On a tracked robot, the front shock and a track roller hang on an axle that stands out from the top of each hull wall. The wall is only 3 mm thick there and needs a stiffener on its inner face.

- Datum: the axle's centre, on the wall's inner face.
- The wall ends in a 14 mm radius round the axle. Straight flanks widen it to 86 mm at deck level, 16.1 mm below the datum.
- A flat deck frame meets the wall at that level. Wall and frame are 5052 aluminium.
- Under the frame, straight below the axle, a welded rib backs the wall. It is 4 mm thick and 16 mm deep at its top.
- An M6 countersunk screw enters the axle's end from inside; its head must lie flush.
- A lid lifts past 6 mm inboard of the wall.
- The shock pushes up with 213 N, 68 mm outboard of the datum.
- Outdoor use, often wet. 200 a year.

The shock's offset puts 213 N × 68 mm = 14.5 N m into the wall. At deck level the 3 mm wall alone, 86 mm wide, would see 112 MPa. That is too much for 5052 softened by welding.

I double it with a 5 mm plate. Even if plate and wall bend separately, the plate sees about 33 MPa. Five millimetres also leaves 1 mm to the lid.

That 1 mm has no room for a weld bead. On a foot with a square edge, a 3 mm fillet along the inner side would reach 2 mm past the lid's edge. So that edge has a 5 mm x 45° bevel along the whole foot, and the weld lies within the plate's thickness and is dressed flush. The bevel goes through the full thickness, and its weld must too: the 33 MPa counts on all 5 mm, and a weld only 3 mm deep would see 33 MPa × (5/3)² = 92 MPa.

The plate is laser cut from 5052-H32, so that it welds to the wall and to the deck frame. It follows the wall's outline: a 14 mm radius round the axle, straight flanks, and a straight foot. The foot's bevel is milled after cutting, and leaves an edge along the wall that stands on the frame. One 6.6 mm hole takes the M6 screw. Its countersink, 13.4 mm across, is made in a jig and is 3.4 mm deep, so the head is flush and plain hole remains below it. Powder coating follows on the welded hull.

CAD program (build123d, mm):

```python
"""Front tower."""

import math
from build123d import *

def polar(centre, radius, angle):
    return (centre[0] + radius * math.cos(math.radians(angle)), centre[1] + radius * math.sin(math.radians(angle)))


def heading(a, b):
    return math.degrees(math.atan2(b[1] - a[1], b[0] - a[0]))


CLEAR = {3: 3.4, 4: 4.5, 6: 6.6}
SINK = 2.24  # ISO 10642 head over the thread's diameter
DECK_Z = 172
TOWER_R, TOWER_FOOT, TOWER_ROOTS, TOWER_T = 14, 46, (167, 146), 5  # the flanks run down to the first root, 5 mm below the deck; the second is not used here
BAND_T = 3
TREAD = 6.5  # from the band's middle to the face of a pad
WHEEL_D, IDLER_D = 38, 98
WHEEL_Z, IDLER_Z = TREAD + BAND_T / 2 + WHEEL_D / 2, TREAD + BAND_T / 2 + IDLER_D / 2
ROAD_WHEELS = [(-221, WHEEL_Z), (-89, WHEEL_Z), (180, WHEEL_Z)]
IDLER, SPROCKET, REAR_ROLLER = (318, IDLER_Z), (-331, 156), (180, 185.5)
SPROCKET_R = 53.8
ON_WHEEL = WHEEL_D / 2 + BAND_T / 2
TRACK_LOOP = [(ROAD_WHEELS[0], ON_WHEEL), (IDLER, IDLER_D / 2 + BAND_T / 2), (REAR_ROLLER, ON_WHEEL), (SPROCKET, SPROCKET_R)]
FRONT_ROLLER_Y = -166


def tangents(loop):
    """For circles (centre, radius) taken anticlockwise: the outward direction of the straight that leaves each.
    A circle with a negative radius presses on the band from outside."""
    return [heading(a, b) - math.degrees(math.acos((r - q) / math.dist(a, b))) for (a, r), (b, q) in zip(loop, loop[1:] + loop[:1])]


def bend(before, after, radius):
    return (after - before) % 360 - 360 * (radius < 0)


def wrap(loop, grow=0):
    """The face inside a band drawn taut round the circles."""
    ways, edges = tangents(loop), []
    for k, (centre, radius) in enumerate(loop):
        (after, next_radius), turn = loop[(k + 1) % len(loop)], bend(ways[k - 1], ways[k], radius)
        edges.append(Edge.make_three_point_arc(*(polar(centre, radius + grow, ways[k] - turn * f) for f in (1, 0.5, 0))))
        edges.append(Edge.make_line(polar(centre, radius + grow, ways[k]), polar(after, next_radius + grow, ways[k])))
    return Face(Wire(edges))


TOP_RUN = tangents(TRACK_LOOP)[2]
FRONT_ROLLER = (FRONT_ROLLER_Y, REAR_ROLLER[1] + (REAR_ROLLER[0] - FRONT_ROLLER_Y) / math.tan(math.radians(TOP_RUN)))


def tower(top, front_root, rear_root):
    return wrap([((top[0] - TOWER_FOOT, front_root), 2), ((top[0] + TOWER_FOOT, rear_root), 2), (top, TOWER_R)])


top = FRONT_ROLLER
root = TOWER_ROOTS[0]

with BuildPart() as plate:
    extrude(Pos(-top[0], -top[1]) * tower(top, root, root), amount=TOWER_T, dir=(0, 0, 1))
    # The foot is bevelled at 45 degrees through the whole thickness, so that its weld stays clear of the lid
    split(bisect_by=Plane((0, DECK_Z - top[1], 0), z_dir=(0, 1, -1)))
    with Locations((0, 0, TOWER_T)):
        CounterSinkHole(CLEAR[6] / 2, 6 * SINK / 2, counter_sink_angle=90)

result = plate.part
```
